- Upright of a small stand that holds a carton sensor over a conveyor.
- Datum: the floor of the conveyor's side channel, a 3 mm sheet with a 9 mm hole, open from below.
- The post passes through a 16.5 mm hole in the channel's cover, whose top is 212 mm above the datum.
- A clamp with a 16.1 mm bore and a set screw grips it 587 mm up. The clamp is 30 mm tall, and the fitter must be able to raise it by 50 mm.
- Load: about 2 N m from the sensor and its arms. Someone may also grab the stand at the clamp with 100 N.
- The clamp is moved now and then, so the surface must stand scraping.

A plain 16 mm rod fits both the clamp and the cover. Bright 304 needs no coating, so the set screw can bite and the clamp can slide without starting rust.

The cover's hole steadies the rod, which makes the grab a load on the upper part only. With the clamp raised by 50 mm, that part is 587 + 50 − 212 = 425 mm long: 100 N × 0.425 m = 42.5 N m. The sensor and its arms add 2 N m, which makes 44.5 N m, or 111 MPa in a 16 mm section. That is just over half of the 205 MPa or so that 304 yields at, so the rod doesn't stay bent.

The rod is 660 mm long. It stands 58 mm above the clamp's top edge, enough for the 50 mm of adjustment. Its foot has an M8 thread 18 mm deep, for a screw from below through the sheet.

The work is one length sawn from rod and tapped at one end.

CAD program (CadQuery, mm):

```python
"""Stand post."""

import math
import cadquery as cq

STAND_ROD = 16
STAND_LS = (660, 225, 335)
PITCH = {4: 0.7, 5: 0.8, 6: 1, 8: 1.25, 10: 1.5, 12: 1.75, 16: 2}
TAP_DRILL = {4: 3.3, 5: 4.2, 6: 5, 8: 6.8, 10: 8.5, 12: 10.2, 16: 14}


def blind_thread(body, face, m, depth):
    """A thread down from the face, with the tap drill three pitches deeper."""
    return (
        body.faces(face).workplane()
        .hole(m, depth)
        .faces(face).workplane()
        .hole(TAP_DRILL[m], depth + math.ceil(3 * PITCH[m]))
    )


length = STAND_LS[0]
tapped = True

rod = cq.Workplane("XY").circle(STAND_ROD / 2).extrude(length)
if tapped:
    rod = blind_thread(rod, "<Z", 8, 18)

result = rod
```
